One end of a 50 mm wide AT10 belt, teeth down, is gripped and tightened by this piece, which slides 8 mm along a pocket 80 wide and 98 long. From the pocket floor and mid-length, the belt's land lies at z 19.5; a clamp plate above has screw holes for M5 at x ±10 and ±30, y ±28, and 5 mm dowels at x 0, y ±28; two M6 tension screws arrive from the outer end at y ±16, z 6, where a 13 mm high step fills the pocket's last 9 mm. A cover at z 28.2 presses down with 50 kN past M6 shanks at x -29, 2 and 33, y ±36.5; the belt pulls with 5,000 N, its teeth bear 7.35 N per mm of width each, the plate's friction can take 3,600 N, and 400 pieces are needed a year.

Nine teeth bear 9 x 50 x 7.35 = 3,300 N, and the plate's friction covers the rest of the 5,000 N. That makes the bed 90 long, which leaves the 8 mm of travel in the pocket.

The slider is milled from 6061-T6 and tumbled, so that no edge cuts the belt. The toothed bed is 50 wide. Ledges on both sides, 2.5 mm lower, carry the M5 threads and the dowel holes.

Four posts take the cover's force past the belt. Each is 14 x 7, about 95 mm² with its rounded corners. With the slider 4 mm off the screws' middle, one post takes 25,000 x 19.5/31 = 15,700 N, or 165 MPa. They stand between the cover screws with 5.5 mm free on each side, enough for 4 mm of movement either way. Their outer faces also guide the slider, with 0.3 mm of play in the pocket.

At the outer end the underside is cut away 9 long and 13.3 high. The last tooth thus overhangs the step, and the M6 threads start behind it.

CAD program (CadQuery, mm):

```python
"""Tension slider."""

from math import radians, tan
import cadquery as cq

PITCH = {3: 0.5, 4: 0.7, 5: 0.8, 6: 1.0, 8: 1.25}
TAP_DRILL = {3: 2.5, 4: 3.3, 5: 4.2, 6: 5.0, 8: 6.8}
LEAD_IN = 0.5
EDGE_BREAK = 0.3


class Holes:
    """A pattern of equal holes in one face. Depths count from that face."""

    def __init__(self, name, at, kind, d, depth):
        self.name = name
        self.at = at
        self.kind = kind  # reamed or tapped
        self.d = d
        self.depth = depth

    @property
    def core_depth(self):
        return self.depth + 3 * PITCH[self.d]

    @property
    def mouth(self):
        return self.d + 2 * (LEAD_IN if self.d >= 6 else EDGE_BREAK)


def pair(x, y):
    return [(-x, y), (x, y)]


def four(x, y):
    return [(-x, -y), (x, -y), (x, y), (-x, y)]


def row(pitch, count):
    return [pitch * (k - (count - 1) / 2) for k in range(count)]


PULLEY_Z = 123
BELT_W = 50
BELT_PITCH = 10
BELT_BACK = 2
TOOTH_H = 2.5
TOOTH_FLANK = 25
GROOVE_ROOT = 5.1
ROOT_R = 0.5
TIP_R = 1
IDLER_DROP = 3.5
IDLER_R = 40
LAND_Z = PULLEY_Z - IDLER_DROP - IDLER_R - BELT_BACK
END_L = 102
END_H = 86
COVER_PITCH = 31
CLAMP_TEETH, TAKE_UP = 9, 8
SLIDER_L, SLIDER_W, SLIDER_H, SLIDER_R = CLAMP_TEETH * BELT_PITCH, 65, 19.5, 5
RACK_W, LEDGE_H = BELT_W, SLIDER_H - TOOTH_H
POCKET_L = SLIDER_L + TAKE_UP
POCKET_W = 80
POCKET_FLOOR = LAND_Z - SLIDER_H
POCKET_X = POCKET_L / 2
STEP_L = 9
STEP_H = 13
SLIDER_PLAY = 0.3
DRAW_Z = 6
COVER_Z = END_H + 0.2
POST_L, POST_W, POST_R, POST_FILLET, POST_H = 14, 7, 2, 4.5, COVER_Z - POCKET_FLOOR
POST_Y = (POCKET_W - SLIDER_PLAY - POST_W) / 2
POSTS = [(END_L / 2 - POCKET_X + x, y) for x, y in four(COVER_PITCH / 2, POST_Y)]
DRAW_THREADS = Holes("tension screws", pair(16, DRAW_Z), "tapped", 6, 26)
CLAMP_ROW = 28
CLAMP_THREADS = Holes("clamp screws", [(x, y) for y in (-CLAMP_ROW, CLAMP_ROW) for x in row(2 * BELT_PITCH, 4)], "tapped", 5, 11)
CLAMP_DOWELS = Holes("clamp dowels", [(0, -CLAMP_ROW), (0, CLAMP_ROW)], "reamed", 5, 8.5)
SLIDER_END = cq.Workplane("YZ", origin=(SLIDER_L / 2 - STEP_L, 0, 0))
SLIDER_LEDGE = cq.Workplane("XY", origin=(0, 0, LEDGE_H))


def drill(body, face, *patterns):
    """Cuts hole patterns into a face of the body. Tapped and reamed mouths are chamfered."""
    for h in patterns:
        body = body.copyWorkplane(face).pushPoints(h.at).cskHole(h.d, h.mouth, 90, h.depth)
        if h.kind == "tapped":
            body = body.copyWorkplane(face).pushPoints(h.at).hole(TAP_DRILL[h.d], h.core_depth)
    return body


def tooth(tip, height, flank):
    """Outline of a belt tooth or its groove: the tip on y = 0, widening upward."""
    top = tip / 2 + height * tan(radians(flank))
    return [(-top, height), (-tip / 2, 0), (tip / 2, 0), (top, height)]


def toothed_bed():
    """The slider's toothed bed, drawn from the side."""
    groove = tooth(GROOVE_ROOT, TOOTH_H, TOOTH_FLANK)
    teeth = [(x + dx, LEDGE_H + dz) for x in row(BELT_PITCH, CLAMP_TEETH) for dx, dz in groove]
    end = SLIDER_L / 2
    return (
        cq.Workplane("XZ")
        .polyline([(-end, 0), (-end, SLIDER_H), *teeth, (end, SLIDER_H), (end, 0)])
        .close()
        .extrude(RACK_W / 2, both=True)
        .edges("|Y")
        .filter(lambda e: abs(e.Center().z - LEDGE_H) < 0.01)
        .fillet(ROOT_R)
        .edges("|Y")
        .filter(lambda e: e.Center().z > SLIDER_H - 0.01 and abs(e.Center().x) < end - 0.01)
        .fillet(TIP_R)
    )


def slider_plate():
    return (
        cq.Workplane("XY")
        .rect(SLIDER_L, SLIDER_W)
        .extrude(LEDGE_H)
        .pushPoints([(x, 0) for x, y in POSTS if y > 0])
        .rect(POST_L, 2 * POST_Y + POST_W)
        .extrude(LEDGE_H)
        .edges("|Z")
        .filter(lambda e: abs(e.Center().x) < SLIDER_L / 2 - SLIDER_R and abs(e.Center().y) < POST_Y)
        .fillet(POST_FILLET)
        .edges("|Z")
        .edges("<X or >X")
        .fillet(SLIDER_R)
        .edges("|Z")
        .edges("<Y or >Y")
        .fillet(POST_R)
    )


posts = (
    cq.Workplane("XY")
    .pushPoints(POSTS)
    .rect(POST_L, POST_W)
    .extrude(POST_H)
    .edges("|Z")
    .fillet(POST_R)
)
step = cq.Workplane("XY", origin=(SLIDER_L / 2, 0, 0)).box(
    2 * STEP_L, POCKET_W, STEP_H + SLIDER_PLAY, centered=(True, True, False)
)

slider = slider_plate().union(toothed_bed()).union(posts).cut(step)
slider = drill(slider, SLIDER_LEDGE, CLAMP_THREADS, CLAMP_DOWELS)
slider = drill(slider, SLIDER_END, DRAW_THREADS)

result = slider
```
